One piece is to close the magnetic circuit round a 125 A trip coil, carry the fixed contact and lead the arc away. Distances are below the coil's axis and behind the contact tip's seat.

- Tip: 8 x 5 mm, centred 10.5 below.
- Fixed core: its 7 mm flange bears forward on a face 6.7 behind; its 3.6 mm spigot reaches 1.2 mm further. A push pin with a 5.2 mm collar works in front.
- Plunger: 5 mm, in a 7.5 mm tube that leaves at the rear.
- Coil: 17.7 mm across, from 9.0 to 21.8 behind. Its 5 mm front lead comes down 6.35 to one side and joins the yoke 15.25 below, 9.5 behind. The rear lead must stay clear: it is 20.1 behind at 6 below, and leans rearward.
- Arc chute: top 16.1 below, mouth 3.0 behind.
- The coil's other terminal ends 15.9 behind.

The case is 24.6 mm wide inside. Current 125 A, faults 6 kA; 6,000 a year.

Flux and current share this part, so it is one folded strip of mild steel, 24.2 x 1.5 mm, pierced and bent in press tooling. It is copper-plated for the brazed joints. Between coil and tip its 36 mm² carry 125 A at 3.4 A/mm².

The strip wraps the coil with 0.3 mm over its top. The rear leg has a 7.6 mm hole for the tube. Beside it 16.6 x 1.5 = 25 mm² of steel remains, more than the plunger's 20 mm². The front leg's 3.7 mm hole takes the core's spigot but stops its flange.

The rear leg ends 6 mm below the axis, 0.9 mm clear of the leaning rear lead. Further down they would touch and bridge the coil.

In front the strip steps forward below the push pin's collar, drops as the contact's seat, and turns through a 2 mm bevel into a horn over the chute, so the arc meets no square corner. The horn stops 1.4 mm short of the other terminal. A 5.4 mm notch, open at one edge, lets the coil slide in sideways.

CAD program (CadQuery, mm):

```python
"""Yoke 125A. X points forward and Y up: the contact tip's seat lies on X = 5, and the coil's axis on Y = 34.5, Z = 0."""

import math
import cadquery as cq

PLAY = 0.1
WALL = 1.2
POST = (11, 42)
CONTACT_FACE = -3
COIL_X, COIL_Y, COIL_BORE = -8.4, 34.5, 7.7
YOKE_FRONT, YOKE_FOOT, YOKE_STEP, HORN_Y, HORN_BEVEL, HORN_END = 0.3, 28.5, 28.3, 18.5, 2, -7.5
TIP_T = 1
TUBE_D = 7.5
CORE_SPIGOT = (3.6, 1.2)
TUBE_HOLE = TUBE_D + PLAY
CORE_HOLE = CORE_SPIGOT[0] + PLAY

wire, turns, pitch, lead_hole = 5, 1.5, 5.2, 5.4
radius = (COIL_BORE + wire) / 2
slope = pitch / (2 * math.pi * radius)


def lead_x(end, y):
    """Where the coil's rear (-1) or front (1) lead passes the height y."""
    return COIL_X + end * (turns * pitch / 2 + (COIL_Y - y) * slope)


pole, shift = 27, -2
yoke_t, yoke_rear = 1.5, -16.5
floor = pole / 2 - WALL
inside = 2 * floor - 4 * PLAY
yoke_top = COIL_Y + COIL_BORE / 2 + wire + 3 * PLAY + yoke_t


def fold(path, thickness, radius, width):
    """A strip folded along its middle line, with one inside radius."""
    points = [cq.Vector(*point) for point in path]
    ways = [(b - a).normalized() for a, b in zip(points, points[1:])]
    edges, corners = {1: [], -1: []}, []
    for k, point in enumerate(points):
        a, b = ways[max(k - 1, 0)], ways[min(k, len(ways) - 1)]
        for side, edge in edges.items():
            edge.append(point + cq.Vector(-a.y - b.y, a.x + b.x) * (side * thickness / 2 / (1 + a.dot(b))))
            if 0 < k < len(ways):
                corners.append((edge[-1], radius + thickness * (a.cross(b).z * side < 0)))
    strip = cq.Workplane("XY").polyline(edges[-1] + edges[1][::-1]).close().extrude(width / 2, both=True)
    for corner, size in corners:
        strip = strip.edges(cq.selectors.NearestToPointSelector(corner.toTuple())).fillet(size)
    return strip


def yoke_fold():
    t = yoke_t
    rear, front, face = yoke_rear - t / 2, YOKE_FRONT + t / 2, POST[0] + CONTACT_FACE - TIP_T - t / 2
    top, horn = yoke_top - t / 2, HORN_Y + t / 2
    path = [(rear, YOKE_FOOT), (rear, top), (front, top), (front, YOKE_STEP), (face, YOKE_STEP),
            (face, horn + HORN_BEVEL), (face - HORN_BEVEL, horn), (HORN_END, horn)]
    return fold([(x + shift, y) for x, y in path], t, t / 2, inside)


def yoke_notch():
    """X and Z of the coil's front lead in the horn."""
    return shift + lead_x(1, HORN_Y + yoke_t / 2), radius


t, (x, z) = yoke_t, yoke_notch()
tube_hole = cq.Workplane("YZ", origin=(yoke_rear + shift, COIL_Y, 0)).circle(TUBE_HOLE / 2).extrude(-t)
core_hole = cq.Workplane("YZ", origin=(YOKE_FRONT + shift, COIL_Y, 0)).circle(CORE_HOLE / 2).extrude(t)
notch = (  # notch for the coil's lead
    cq.Workplane("XZ", origin=(x, HORN_Y + t / 2, z + pole / 2))
    .slot2D(pole + lead_hole, lead_hole, 90)
    .extrude(t, both=True)
)

result = yoke_fold().cut(tube_hole).cut(core_hole).cut(notch)
```
